A robot vacuum's lid turns on two steel pins, each 3 mm across and 22 mm long. Each pin lies in an open groove of a flat ABS deck, flush with its surface. I need the part that keeps one pin down.

Take the pin's middle as datum. The lid's arm covers the middle 14 mm of the pin with a hub 6.8 mm across, and moves in a 14.6 mm wide slot of the deck. Behind the pin, the arm's crook swings over the deck with an inside radius of 13 mm. In front, a round wall comes as close as 166 mm radius about a point 156 mm behind the pin and 30 mm to one side. There is 6 mm of height over the deck.

If someone lifts the robot by its half-open lid, the pin pulls up with 15 N. Two per robot, 120,000 a year.

The pin is already flush with the deck, so a flat plate over its ends is enough. I blank it from 2 mm DC01 steel, with no bends, and blacken it. At 120,000 a year a compound die that pierces and blanks in one stroke pays.

Two prongs leave a 15 mm gap for the arm and cover the last 3.5 mm of the pin at each end. The strip that joins them runs from 3.7 to 9.5 mm behind the pin's axis: clear of the hub, and inside the crook's 13 mm.

The front corners are cut off, because a square one would reach 166.7 mm radius and touch the wall.

Two 2.2 mm screws, 31 mm apart, hold it to the deck. With 7.5 N on each prong, 3.7 mm from its root, the 12.5 mm wide section sees about 3 MPa.

The model, in OpenSCAD:

```openscad
// Hinge clamp. Its origin is midway between the screws, on the deck: 4.5 mm behind the pin's axis and 1.5 mm above it. y points forward.

$fn = 96;

SMALL_CLEAR = 2.5;
SIDES = [1, -1];

HINGE_W = 14;
CLAMP_PITCH = 31;
CLAMP_SHEET = 2;

eps = 0.01;

// Rounds every corner of a sketch, inner and outer.
module rounded(r) {
    offset(r = r) offset(delta = -r)
        offset(r = -r) offset(delta = r)
            children();
}

module clamp_outline() {
    half = CLAMP_PITCH / 2 + 4.5;
    gap = HINGE_W / 2 + 0.5;
    polygon([
        [-half, -5], [half, -5], [half, 3], [half - 5, 7.5], [gap, 7.5],
        [gap, 0.8], [-gap, 0.8], [-gap, 7.5], [5 - half, 7.5], [-half, 3]
    ]);
}

difference() {
    linear_extrude(CLAMP_SHEET)
        rounded(0.8) clamp_outline();

    for (side = SIDES)
        translate([side * CLAMP_PITCH / 2, 0, -eps])
            cylinder(d = SMALL_CLEAR, h = CLAMP_SHEET + 2 * eps);
}
```
